This upright plate squares the right side of a paper stack and is lifted clear by a 415 N air cylinder. Lengths are from the cylinder's axis, heights from the table's flat top, in mm.

- Stacks are up to 150 high and start at a back stop 434 behind the axis; the shortest is 400 deep.
- Lift is 178. The raised plate must clear the stack.
- The table slopes here; its surface is at −13.8. A 3 mm sliding strip fits beneath the plate.
- Two guide bars behind it at ±232: M6 screws at heights 115 and 195.
- Cylinder block behind: M6 at ±18, height 178.
- Two sliding shoes behind, 320 in front and 350 behind: two M4 screws each, 40 apart, at height 2.6.
- The drive can push the plate against paper with 2.2 kN.
- No screw may touch the paper. 100 a year.

The plate is 746 × 245 × 12 mm in aluminium 6061-T6. It weighs 5.9 kg, against 17 kg in steel, which matters because the cylinder lifts it every cycle together with its bars.

Its lower edge is at −10.8 mm, leaving exactly the sliding strip's 3 mm above the table. Raised by 178 mm, the strip clears the flat top by 164 mm, enough for a 150 mm stack. The top edge, at 234 mm, covers the upper bar screws.

Lengthwise it starts 46 mm in front of the back stop, so even a 400 mm sheet bears on 354 mm of plate.

The full 2.2 kN midway between the bars gives 2,200 × 464 / 4 over a section modulus of 245 × 12² / 6, or 43 MPa. At the plate's rear end, 156 mm past a bar, it gives 2,200 × 156 over the same modulus, or 58 MPa. That is worse, but well under the alloy's yield of about 240 MPa.

It is laser-cut, and all ten holes are countersunk from the paper's side. The outline's edges are broken by 0.3 mm.

The model, in CadQuery:

```python
"""Right gauge plate, lying on its back.

x runs to the front from the cylinder's axis, y up from the plate's lower edge, which is 10.8 below the table's flat top, and z toward the paper.
The constants are places in the whole machine, where the cylinder's axis is at y = -772 and the table's flat top at z = 672.
"""

import math
import cadquery as cq


def grid(xs, ys):
    return [(x, y) for x in xs for y in ys]


def pair(apart, middle=0):
    return [middle - apart / 2, middle + apart / 2]


CLEARANCE = {3: 3.4, 4: 4.5, 5: 5.5, 6: 6.6, 8: 9, 10: 11, 12: 13.5, 16: 17.5}
EDGE_BREAK = 0.3  # pieces too large for the tumbler have their cut edges brushed back by hand
BLOCK = {35: (55, 7.5, 70, 112, 80, 50, 50, 8, 13), 25: (40, 5.5, 48, 84, 58, 35, 35, 6, 8), 20: (30, 4.6, 44, 56, 30, 0, 32, 5, 6)}
TABLE_Z = 672
SLOPE_X = 110
SLOPE = 3
FALL = math.tan(math.radians(SLOPE))
GAUGE_X = 303
ARM_W = 80
ARM_FACE = ARM_W / 2
PLATE_Y = -772
PLATE_BACK = -384
PLATE_L = 746
PLATE_H = 245
PLATE_T = 12
SOLE_T = 3
BAR_Y = pair(464, PLATE_Y)
GUIDE_T = 12
BAR_U = ARM_FACE + GUIDE_T + BLOCK[20][0]
PLATE_U = BAR_U - PLATE_T
PLATE_Z = TABLE_Z - (GAUGE_X + PLATE_U - SLOPE_X) * FALL + SOLE_T
SHOE_Z = TABLE_Z - (GAUGE_X + BAR_U - SLOPE_X) * FALL
SHIELD_SCREW_Z = (787, 867, 1025, 1185)
ROD_BLOCK_Z = 850
ROD_BLOCK_SCREWS = pair(36, PLATE_Y)
SHOE_SCREWS = pair(40)
SHOE_SCREW_H = 17
SHOE_Y = (-1092, -422)


def spot(y, z):
    return (PLATE_Y - y, z - PLATE_Z)


bar_and_rod_spots = [spot(y, z) for y, z in grid(BAR_Y, SHIELD_SCREW_Z[:2]) + grid(ROD_BLOCK_SCREWS, [ROD_BLOCK_Z])]
shoe_spots = [spot(y + dy, SHOE_Z + SHOE_SCREW_H) for y, dy in grid(SHOE_Y, SHOE_SCREWS)]

# the paper meets the face at z = PLATE_T
plate = (
    cq.Workplane("XY")
    .box(PLATE_L, PLATE_H, PLATE_T, centered=False)
    .translate((PLATE_Y - PLATE_BACK, 0, 0))
    .faces("|Z")
    .edges()
    .chamfer(EDGE_BREAK)
    .faces(">Z")
    .workplane(origin=(0, 0, 0))
    .pushPoints(bar_and_rod_spots)
    .cskHole(CLEARANCE[6], 2 * 1.12 * 6, 90)
    .faces(">Z")
    .workplane(origin=(0, 0, 0))
    .pushPoints(shoe_spots)
    .cskHole(CLEARANCE[4], 2 * 1.12 * 4, 90)
)

result = plate
```
